The last piece of a robot arm presents the standard tool face and houses a small circuit board. z = 0 is its joint with the wrist; the tool face lies at z = −30.5.

- Tool face to ISO 9409-1-50-4-M6: boss 63 mm, recess 31.5 mm, four M6 on a 50 mm circle at 45° and every 90°, a 6 mm pin at 0°.
- Wrist: rim 88 mm across, spigot 69.85 mm and 5 mm long, hollow from 26 to 64 mm across. In the hollow, the heads of sixteen M3 screws stand 3 mm high on a 54 mm circle. Ten M3 screws on a 78 mm circle, at 18° and every 36°, enter 7.5 mm. A radial M3 screw at 0°, z = −3, secures the angle.
- Board: 66 mm across, cut off straight 20 mm from the axis on the connector's side, held by three M2.5 screws on radius 28.5 at 68°, 180° and 292°. Keep at least 15 mm of depth for it and its wires.
- Connector: M8 × 1 thread, in the side at 0°, on a flat at least 10 mm wide.
- Torque 56 N m. Splash-proof toward the tool.
- 3,000 a year.

The tool face must run true to the wrist's spigot, so the piece is turned from 6061-T6 bar, then milled and anodised.

A floor separates wet from dry. The board's room is 70 mm across and 17 mm deep, and its mouth also centres the spigot. The spigot reaches 5 mm into it but is hollow: from 26 to 48 mm across, the board and its wires have the full 17 mm, and the board's plugs are centred there. Under the screw heads only 14 mm are left, and under the spigot's rim and core 12, so the 15 mm asked for are missed there. To cure this, the room must become 20 mm deep and the M6 threads 7 mm: 4.5 mm of floor then remain, the drillings still stop 1.5 mm short of the room, and the tool's screws may enter 7 mm at most. The recess is 6 mm deep, which leaves 7.5 mm of floor. The M6 threads lie outside the recess and are 10 mm deep; their drillings stop 1.5 mm short of the room, so no water gets in that way.

The 9 mm wall takes the M3 threads, 8.2 mm deep. Tightened to 1.3 N m, each screw clamps with about 2.2 kN. At a friction of 0.15 the ten hold 10 × 2,200 × 0.15 × 0.039 = 129 N m against 56.

The connector stands on a flat 42 mm from the axis and 11 mm wide, centred at z = −12.5. The radial screw's seat lies just above it, so I let that seat run out into the flat. Otherwise a thin, sharp fin would stand between them.

The model, in CadQuery:

```python
"""Tool flange."""

import math
import cadquery as cq

TOOL_OFFSET = 92.2
EDGE = 0.5
PITCH = {2.5: 0.45, 3: 0.5, 6: 1}
COUPLING_SCREWS = 10
ALIGN_BACK = 3  # alignment screw behind the face
ALIGN_SPOT = 8
ALIGN_SINK = 0.8
RIM_D, CIRCLE, PILOT, DEPTH = 88, 78, 70, 8.2
OUT = 61.7  # output face

TOOL_LENGTH = TOOL_OFFSET - OUT
TOOL_BOSS, TOOL_BOSS_LENGTH, TOOL_CHAMFER = 63, 6.5, 3
TOOL_RECESS, TOOL_RECESS_DEPTH, TOOL_CIRCLE, TOOL_THREAD, TOOL_PIN = 31.5, 6, 50, 10, 6
TOOL_SINK = 7
TOOL_ROOM, TOOL_SCREW_DEPTH = 17, 4.5
TOOL_FLAT = 42
TOOL_FLAT_WIDTH = 11
TOOL_SOCKET_Z = -12.5
TOOL_SCREW_R = 28.5
TOOL_SCREW_ANGLES = (68, 180, 292)


def polar(r, angle):
    return (r * math.cos(math.radians(angle)), r * math.sin(math.radians(angle)))


def tapped(points, m, depth):
    """A thread at each point on the stack, with the tap drill two pitches deeper."""
    return points.cboreHole(m - PITCH[m], m, depth, depth + 2 * PITCH[m])


def tool_flange_outline():
    d, shoulder = RIM_D, TOOL_BOSS_LENGTH - TOOL_LENGTH
    outside = [(TOOL_BOSS - 1, -TOOL_LENGTH), (TOOL_BOSS, EDGE - TOOL_LENGTH), (TOOL_BOSS, shoulder), (d - 2 * TOOL_CHAMFER, shoulder), (d, shoulder + TOOL_CHAMFER), (d, -EDGE), (d - 1, 0)]
    floor = TOOL_RECESS_DEPTH - TOOL_LENGTH
    inside = [(TOOL_RECESS + 1, -TOOL_LENGTH), (TOOL_RECESS, EDGE - TOOL_LENGTH), (TOOL_RECESS, floor), (0, floor),
              (0, -TOOL_ROOM), (PILOT, -TOOL_ROOM), (PILOT, -EDGE), (PILOT + 1, 0)]
    return outside, inside


outside, inside = tool_flange_outline()
flange = (
    cq.Workplane("XZ")
    .polyline([(-d / 2, z) for d, z in inside + outside[::-1]])
    .close()
    .revolve(360, (0, 0, 0), (0, 1, 0))
)

# coupling threads and the alignment screw's bore
port_face = cq.Workplane("XY")
flange = tapped(flange.copyWorkplane(port_face).polarArray(CIRCLE / 2, 180 / COUPLING_SCREWS, 360, COUPLING_SCREWS), 3, DEPTH)
align_seat = cq.Workplane("YZ", origin=(RIM_D / 2 - ALIGN_SINK, 0, -ALIGN_BACK))
flange = flange.copyWorkplane(align_seat).hole(3, (RIM_D - PILOT) / 2 + 1)

# countersunk threads and pin hole in the tool's face
tool_face = cq.Workplane(cq.Plane(origin=(0, 0, -TOOL_LENGTH), xDir=(1, 0, 0), normal=(0, 0, -1)))
flange = (
    flange.copyWorkplane(tool_face)
    .polarArray(TOOL_CIRCLE / 2, 45, 360, 4)
    .cskHole(6, TOOL_SINK, 90, TOOL_THREAD)
)
flange = (
    flange.copyWorkplane(tool_face)
    .polarArray(TOOL_CIRCLE / 2, 45, 360, 4)
    .hole(6 - PITCH[6], TOOL_THREAD + 2 * PITCH[6])
)
flange = (
    flange.copyWorkplane(tool_face)
    .pushPoints([(TOOL_CIRCLE / 2, 0)])
    .cskHole(TOOL_PIN, TOOL_SINK, 90, TOOL_PIN + 0.5)
)

# small threads in the floor of the room
room_floor = cq.Workplane("XY", origin=(0, 0, -TOOL_ROOM))
flange = tapped(flange.copyWorkplane(room_floor).pushPoints([polar(TOOL_SCREW_R, a) for a in TOOL_SCREW_ANGLES]), 2.5, TOOL_SCREW_DEPTH)

# socket with its flat
socket_place = cq.Workplane("YZ", origin=(TOOL_FLAT, 0, TOOL_SOCKET_Z))
flange = flange.cut(socket_place.rect(TOOL_BOSS, TOOL_FLAT_WIDTH).extrude(5))
flange = flange.copyWorkplane(socket_place).hole(8, 9)  # M8 x 1

# the alignment screw's seat runs out into the socket's flat
flange = flange.cut(
    align_seat.moveTo(-ALIGN_SPOT / 2, -ALIGN_SPOT)
    .lineTo(-ALIGN_SPOT / 2, 0)
    .threePointArc((0, ALIGN_SPOT / 2), (ALIGN_SPOT / 2, 0))
    .lineTo(ALIGN_SPOT / 2, -ALIGN_SPOT)
    .close()
    .extrude(5)
)

result = flange
```
